Lower half of a toy car's axle pod, which holds two motors and their gears; 200,000 a year.
- Datum: middle of the axle line, in the seam with the upper half; x away from the chassis, y along the axle, z up; mm.
- Motors: 20.1 across, 15.1 over flats, 25 long, along y at x ±10.05.
- Steel pins, 2 thick: one 60 long at x 0; two at x 14.55, y ±23.3 to 39.3.
- Axle bushes, 7 thick, at y ±38 to 41 and ±52 to 55.
- Gears on each side: on the long pin, y 14.6 to 28.6, 15.8 across at y 17 to 20.5 and at most 7.8 elsewhere; on the short pin, y 25 to 35.8, 23.3 across up to y 28 and 7.8 beyond; on the axle, y 31.6 to 36.8, 23.3 across up to y 35.1 and 8 beyond.
- Link eyes, 4.2 wide, at x -19.8, y ±20.4, z -7, on 2.6 screws with 3.2 x 6.6 shoulders; 7 N each.
- Six 2.3 screws from below: x -28.5, y ±10; x 26.5, y ±9.5; x -9.3, y ±39.6.
- A 4.4 sleeve enters along x at y 0 from the chassis side. One motor's two 1.2 wires must cross under both motors.
- The floor is 40 below the axle; keep 18 free, from 7 degrees nose-down to 9 up.
- Everything is laid in from above by hand.

This shell is the gearbox's frame: every shaft must drop in from above and lie true. It is injection moulded in ABS, parted at the seam, so all the half-round seats are formed in one mould half and keep their distances.

Thin cross walls rise to the seam and carry motors, pins and bushes. Their edges are chamfered 0.3 mm to guide the pieces in by hand. The bush seats have no play once the upper shell closes. At the pins the chamfers are 45 degrees and 0.4 mm deep, which leaves 0.6 mm of round seat; the 0.9 mm deep chamfers of the other seats would leave only a groove 0.1 mm deep and 0.87 mm wide of each half-round. The upper shell's designer is asked for the same 0.4 mm chamfers at the pins.

The outer wall is 1.2 mm and the belly lies 16.2 mm below the seam. That leaves room under the cans for slotted combs, into which the crossing wires are pressed before the motors go in.

Some sections would be far thicker than that wall if they were left solid, and would sink and slow the moulding: the blocks round the link screws' threads about 5 mm square, the motors' end walls 3.8 mm where they join the belly's sides, the axle case's ends 3.6 mm, and the blocks between the six screws' heads and the outer wall up to 4.6 mm. So they are cored out to walls of 1 to 1.8 mm. The axle case's ends, and the motors' end walls beside the links, are hollowed from above. From below, a pocket runs up under each link screw's thread, the belly's sides are cut back to the motors' end walls under the gear cases, and each of the six heads lies in a notch 4 mm wide that opens through the outer wall. The links' cheeks and the roots of the lips stay 2.5 to 3.2 mm thick, and may still sink a little. Beside the two screw heads at y ±39.6, less than 0.5 mm is left of the axle case's end, which may not fill; before the mould is cut, it must be thickened outward to 1.2 mm there.

Each link sits in a 5.2 mm fork. The screw passes the outer cheek and threads into the inner one, where its shoulder seats. Two slides form these holes.

Low lips stand 1.5 mm above the seam and locate the upper shell. The sleeve's mouth is 0.4 mm under its size, so closing the pod clamps the lead.

The part in FreeCAD (millimetres):

```python
"""Pod lower."""

import FreeCAD as App
import Part
from FreeCAD import Vector
import math

SIDES = (1, -1)
WALL, DRAFT = 1.2, 1
RUN, CLOSE = 0.2, 0.1  # play of moulded parts that slide or are laid in, and of small bores that turn on a pin or post
LEAD_IN = 0.3  # chamfer at the mouth of a seat
PIVOT_SCREW = (2.6, 12, 4.9, 2.15)
SHANK_D = 3.2  # a pivot screw's plain shank, which carries the link and seats on the fork's inner cheek
SHANK_HOLE = SHANK_D + CLOSE
PILOT_26 = 2.05
CLEAR_23 = 2.5
HEAD_ROOM = 5
HEAD_SEAT = 1.4
PIN_D = 2
AXLE_CASE_R, AXLE_CASE_Y, NOSE_R, NOSE_Y = 16.4, 43, 9.5, 55
GEAR_CASE_R, GEAR_CASE_Y, GEAR_CONE_Y = 15.5, 34.5, 40.8
BELLY_X, BELLY_Y, BELLY_Z = (-33.5, 32.5), 16.5, 16.2
SHOULDER_X, SHOULDER_Y = -23.5, 27.8
POD_SCREWS = [(x, s * y) for x, y in ((-28.5, 10), (26.5, 9.5), (-9.3, 39.6)) for s in SIDES]
MODULE = 0.5
OPENED = 0.05
PINION_Z, FIRST_Z, SMALL_Z, LARGE_Z = 10, 30, 13, 45
MOTOR_X = MODULE * (PINION_Z + FIRST_Z) / 2 + OPENED
LAY_X = MODULE * (SMALL_Z + LARGE_Z) / 2 + OPENED
CAN_D = 20.1
CAN_AF = 15.1
CAN_L = 25
SHAFT_D = 2
SHAFT_ROOM = 0.5  # the lay pin's inner wall stands this far beside the motor's shaft, so that the tip runs free
FRONT_BOSS = (6.15, 1.7)
REAR_BOSS = (10, 2.3)
FIRST_Y = (14.6, 17, 20.5, 28.6)
SECOND_Y = (25, 28, 35.8)
OUTPUT_Y = (31.6, 35.1, 36.8)
CROSS_PIN_L, LAY_PIN_Y, LAY_PIN_L = 60, 23.3, 16
BUSH_D = 7
BUSH_FLANGE = (9, 1)
BUSH_Y = 38
COMB_X, COMB_Y, COMB_TOP = (-MOTOR_X, MOTOR_X), 9.2, -CAN_D / 2 - 1  # slotted ribs that hold the far motor's wires under the cans
END_WALL_X = (-AXLE_CASE_R, MOTOR_X + 9.6)  # the motors' end walls stop short of the blocks round the links' threads
LOWER_PIVOTS = ((33.5, 66.5), (-19.8, -7))
LINK_Y = 20.4
FORK_GAP = 5.2
LEAD_D = 4.4
WIRE_D = 1.2
LEAD_GRIP = 0.4


def poly(points):
    """A face through points."""
    return Part.Face(Part.makePolygon([*points, points[0]]))


def about(middle, size):
    return middle - size / 2, middle + size / 2


def both(half):
    return -half, half


def symmetric(rows):
    """An outline from the rows (half width, height) of its one side."""
    return [*rows, *[(-w, h) for w, h in rows[::-1]]]


def block(xs, ys, zs, draft=0):
    """A box that narrows from zs[0] to zs[1] by draft."""
    inset = abs(zs[1] - zs[0]) * math.tan(math.radians(draft))
    (bottom, low), (top, high) = sorted([(zs[0], 0), (zs[1], inset)])
    # a wedge tapers along its y, which is then turned up to z
    solid = Part.makeWedge(xs[0] + low, bottom, -ys[1] + low, -ys[1] + high, xs[0] + high,
                           xs[1] - low, top, -ys[0] - low, -ys[0] - high, xs[1] - high)
    solid.rotate(Vector(0, 0, 0), Vector(1, 0, 0), 90)
    return solid


def rounded(xs, ys, z, r):
    """A rectangular wire with rounded corners at height z."""
    corners = [(xs[0] + r, ys[0] + r, 180), (xs[1] - r, ys[0] + r, 270), (xs[1] - r, ys[1] - r, 0), (xs[0] + r, ys[1] - r, 90)]
    arcs = [Part.makeCircle(r, Vector(x, y, z), Vector(0, 0, 1), a, a + 90) for x, y, a in corners]
    edges = []
    for arc, following in zip(arcs, [*arcs[1:], arcs[0]]):
        edges += [arc, Part.LineSegment(arc.Vertexes[-1].Point, following.Vertexes[0].Point).toShape()]
    return Part.Wire(edges)


def rod(start, end, d, draft=0):
    """A round boss, pin or hole that narrows from start to end by draft."""
    start = Vector(*start)
    way = Vector(*end) - start
    if draft:
        return Part.makeCone(d / 2, d / 2 - way.Length * math.tan(math.radians(draft)), way.Length, start, way)
    return Part.makeCylinder(d / 2, way.Length, start, way)


def post(at, zs, d, draft):
    """A drafted round feature from zs[0] down to zs[1], with its seam towards the wall beside it."""
    depth = zs[0] - zs[1]
    solid = Part.makeCone(d / 2 - depth * math.tan(math.radians(draft)), d / 2, depth, Vector(*at, zs[1]))
    if at[0] < 0:
        solid.rotate(Vector(*at, 0), Vector(0, 0, 1), 180)
    return solid


def cross(at, ys, d, draft=0):
    """A round feature along y through the point (x, z)."""
    return rod((at[0], ys[0], at[1]), (at[0], ys[1], at[1]), d, draft)


def lead_in(at, y):
    """A chamfer that guides a pivot screw into the inner cheek of its fork."""
    return cross(at, (y + 0.05, y - 0.4), PIVOT_SCREW[0] + 0.1, 40)


def mirrored(solids):
    return [*solids, *Part.Compound(solids).mirror(Vector(0, 0, 0), Vector(0, 1, 0)).Solids]


def barrel(rows, x):
    """The lower half of a case about an axis along y, from rows of (radius, y) of its one end."""
    points = [(0, -rows[-1][1]), *[(r, -y) for r, y in rows[::-1]], *rows, (0, rows[-1][1])]
    return poly([Vector(x + r, y, 0) for r, y in points]).revolve(Vector(x, 0, 0), Vector(0, 1, 0), 180)


def pod_form(t=0):
    """The lower half of the pod, or with a wall t the room in it."""
    axle = [(AXLE_CASE_R - t, AXLE_CASE_Y - 1.5 - t), (AXLE_CASE_R - 1 - t, AXLE_CASE_Y - 0.5 - t), (14 - t, AXLE_CASE_Y - 0.4 - t), (13.6 - t, AXLE_CASE_Y + 1.4 - t),
            (12 - t, AXLE_CASE_Y + 1.6 - t), (11.6 - t, AXLE_CASE_Y + 3.2 - t), (NOSE_R - t, AXLE_CASE_Y + 3.4 - t), (NOSE_R - t, NOSE_Y - 0.8 - 1.2 * t), (BUSH_FLANGE[0] / 2 + 0.4, NOSE_Y - 1.4 * t)]
    gear = [(GEAR_CASE_R - t, GEAR_CASE_Y - 0.6 - t), (GEAR_CASE_R - 0.6 - t, GEAR_CASE_Y - t), (13.4 - t / 2, GEAR_CASE_Y + 0.15 - t), (8 - t / 2, GEAR_CONE_Y - 0.5 - t), (1.2, GEAR_CONE_Y - t)]
    high, (back, front) = BELLY_Z - t, (BELLY_X[0] + t, BELLY_X[1] - t)
    belly = block((back, front), both(BELLY_Y - t), (0, -high), 1.5)
    for outermost, r in ((max, 10), (min, 8)):
        crown = [e for e in belly.Edges if abs(e.CenterOfMass.y) < 0.01 and abs(e.CenterOfMass.z + high) < 0.01]
        belly = belly.makeFillet(r - t, [outermost(crown, key=lambda e: e.CenterOfMass.x)])
    belly = belly.makeFillet(2 - t, [e for e in belly.Edges if abs(e.CenterOfMass.y) > 10 and abs(e.CenterOfMass.z) > 1])
    if t:  # the motors' end walls are one with the belly's sides
        belly = belly.cut(mirrored([block(END_WALL_X, (CAN_L / 2 + 1, BELLY_Y), (0, -27), -0.5)]))
    return barrel(axle, 0).fuse(barrel(gear, LAY_X)).fuse(belly).removeSplitter()


def pod_walls():
    """Cross walls that carry motors, pins and bushes; their chamfered tops guide cans, gears and flanges in."""
    deep, can = (0, -27), CAN_L / 2 + RUN
    rows = [(both(MOTOR_X + 9.6), (4.4, 5.6)), (END_WALL_X, (can, FIRST_Y[0] - 0.4)), ((MOTOR_X + SHAFT_D / 2 + SHAFT_ROOM, 19.6), (LAY_PIN_Y - 1.1, SECOND_Y[0] - 0.35)),
            (both(5), (FIRST_Y[3] + 0.35, OUTPUT_Y[0] - 0.4)), ((10.4, 19), (SECOND_Y[2] + 0.35, SECOND_Y[2] + 1.8)), (both(7.5), (BUSH_Y, BUSH_Y + 1.8))]
    walls = [block(xs, ys, deep, -0.5) for xs, ys in rows]
    return mirrored([wall.makeChamfer(LEAD_IN, [e for e in wall.Edges if abs(e.CenterOfMass.z) < 0.01 and e.BoundBox.YLength < 0.01]) for wall in walls])


def wire_combs():
    """The far motor's two wires are pressed into these slots before the cans go in over them."""
    grip, floor = WIRE_D - 0.05, -BELLY_Z
    outline = symmetric([(grip, floor), (grip + 0.05, COMB_TOP - 0.6), (grip + 0.6, COMB_TOP)])
    parts = []
    for x in COMB_X:
        slot = poly([Vector(x - 2, COMB_Y + y, z) for y, z in outline]).extrude(Vector(4, 0, 0))
        parts += block(about(x, 1), (5, CAN_L / 2 + 0.8), (COMB_TOP, floor), -DRAFT).cut(slot).Solids
    return parts


def pod_bosses(d):
    """Screw bosses, each joined to the wall beside it."""
    deep = (0, -26)
    return [solid for x, y in POD_SCREWS for solid in (post((x, y), deep, d, -DRAFT), block(sorted((x, x + math.copysign(8, x))), about(y, d - 0.1), deep, -0.7))]


def pod_mouths(out=1):
    """The seats of the bushes, and the flared mouth that clamps the lead's sleeve, half in each shell."""
    r = (LEAD_D - LEAD_GRIP) / 2
    profile = [(0, -out), (r + 0.6, -out), (r + 0.6, 0), (r, 0.6), (r, 4), (0, 4)]
    lead = poly([Vector(BELLY_X[0] + h, w, 0) for w, h in profile]).revolve(Vector(0, 0, 0), Vector(1, 0, 0), 360)
    ys = (BUSH_Y - 0.5, NOSE_Y + out)
    return [*mirrored([cross((0, 0), ys, BUSH_D), seat_edges(0, ys, BUSH_D)]), lead]


def seat_edges(x, ys, wide):
    """The chamfers along both edges of a half seat, in both shells; at the thin pins they are shallow, so that a round seat is left."""
    w = wide / 2 + LEAD_IN
    inward, deep = (0.4, 0.4) if wide == PIN_D else (0.6, 0.9)
    outline = symmetric([(w - inward, -deep), (w, 0), (w - inward, deep)])
    return poly([Vector(x + u, ys[0], z) for u, z in outline]).extrude(Vector(0, ys[1] - ys[0], 0))


def seat(x, ys, d):
    return [cross((x, 0), ys, d), seat_edges(x, ys, d)]


def pod_seats():
    """The room that motors, pins and bushes take in the walls; the shells close on pins and bushes without play."""
    can, lay, pin = both(CAN_L / 2 + 0.1), (LAY_PIN_Y - 0.15, LAY_PIN_Y + LAY_PIN_L + 0.15), both(CROSS_PIN_L / 2 + RUN)
    motor = [cross((-MOTOR_X, 0), can, CAN_D + RUN).common(block(about(-MOTOR_X, CAN_AF + RUN), both(CAN_L), both(CAN_D))), seat_edges(-MOTOR_X, can, CAN_AF + RUN),
             *seat(-MOTOR_X, (0, BELLY_Y - 0.5), FRONT_BOSS[0] + 0.05), *seat(-MOTOR_X, (0.5 - BELLY_Y, 0), REAR_BOSS[0] + 0.1)]
    return [*mirrored(seat(LAY_X, lay, PIN_D)), *motor, *[m.rotated(Vector(0, 0, 0), Vector(0, 0, 1), 180) for m in motor], *seat(0, pin, PIN_D), *pod_mouths()]


def lug(at, r, foot, ys):
    """A round-ended lug down to the point (x, z) that widens to its foot (x0, x1, z), drafted on both flats."""
    x, z = at
    ends = [Vector(x + s * r * math.cos(0.1), ys[0], z - r * math.sin(0.1)) for s in (-1, 1)]
    legs = Part.makePolygon([ends[1], Vector(foot[1], ys[0], foot[2]), Vector(foot[0], ys[0], foot[2]), ends[0]])
    arc = Part.Arc(ends[0], Vector(x, ys[0], z - r), ends[1]).toShape()
    face = Part.Face(Part.Wire([arc, *legs.Edges]))
    return face.extrude(Vector(0, ys[1] - ys[0], 0)).common(block((x - 20, x + 20), ys, (foot[2], z - r - 1), 0.6)).Solids[0]


pivot, near, far = LOWER_PIVOTS[1], LINK_Y - FORK_GAP / 2, LINK_Y + FORK_GAP / 2

room = pod_form(WALL)
room = room.cut([*pod_walls(), *wire_combs()])
room = room.cut(pod_bosses(HEAD_ROOM + 2))
room = room.cut(mirrored([block((pivot[0] - 2.8, pivot[0] + 2), (near - 6.9, BELLY_Y), (pivot[1] + 2.6, -20), -0.5)]))
room = room.removeSplitter()

shell = pod_form()
inset = 1.2 * math.tan(math.radians(DRAFT))
shoulder = Part.makeLoft([rounded((SHOULDER_X + inset, -inset), both(SHOULDER_Y - inset), -1.2, 2 - inset),
                          rounded((SHOULDER_X, 0), both(SHOULDER_Y), 0, 2)], True, True)
shell = shell.fuse(shoulder)
shell = shell.cut(mirrored([block((SHOULDER_X - 1, SHOULDER_X + 0.8), (near + 0.2, far - 0.2), (0, -2))]))
shell = shell.fuse(mirrored([lug(pivot, 4.2, (SHOULDER_X - 0.9, -9, 0), (far, far + 3.2)), lug(pivot, 3, (SHOULDER_X + 0.3, -14, 0), (BELLY_Y - 1, near))]))
shell = shell.removeSplitter().cut(room)
# lips stand inside the upper shell's end walls and locate it
half_wall = pod_form(WALL / 2)
for x, y, wide in ((BELLY_X[1] - WALL - 0.7, 0, 9), *[(BELLY_X[0] + WALL + 0.7, s * 5.6, 2.4) for s in SIDES]):
    lip = block(about(x, 1.1), about(y, wide), (0, 1.5), 3)
    root = block(about(x + math.copysign(0.1, x), 1.6), about(y, wide + 0.4), (0, -16), -DRAFT).common(half_wall)
    shell = shell.fuse([lip, root])
shell = shell.removeSplitter().cut(pod_seats())
# cored out from below: under the links' threads, under the gear cases beside the motors' end walls, and from the screws' heads out through the wall
cases = [cross((x, 0), (10, 20), 2 * r + 0.2) for x, r in ((0, AXLE_CASE_R), (LAY_X, GEAR_CASE_R))]
flank = block((END_WALL_X[0] + WALL, END_WALL_X[1] - WALL), (CAN_L / 2 + 1.6, BELLY_Y + 1), (-1, -20), -0.5).cut(cases)
shell = shell.cut(mirrored([block((pivot[0] - 1.5, pivot[0] + 0.7), (near - 5.6, BELLY_Y - 1.6), (pivot[1] - 2.4, -20), -0.5), *flank.Solids]))
shell = shell.cut([block(sorted((x, x + math.copysign(8, x))), about(y, HEAD_ROOM - 1), (-1.6, -20), -DRAFT) for x, y in POD_SCREWS])
shell = shell.cut([rod((*at, 0), (*at, -2), CLEAR_23) for at in POD_SCREWS] + [post(at, (-1.6, -20), HEAD_ROOM - 0.2, -1) for at in POD_SCREWS])
shell = shell.cut(mirrored([cross(pivot, (LINK_Y, near - 6), PILOT_26), lead_in(pivot, near), cross(pivot, (LINK_Y, far + 4), SHANK_HOLE), cross(pivot, (far + HEAD_SEAT, far + 4), HEAD_ROOM + 0.3)]))

result = shell.removeSplitter()
Part.show(result)
```
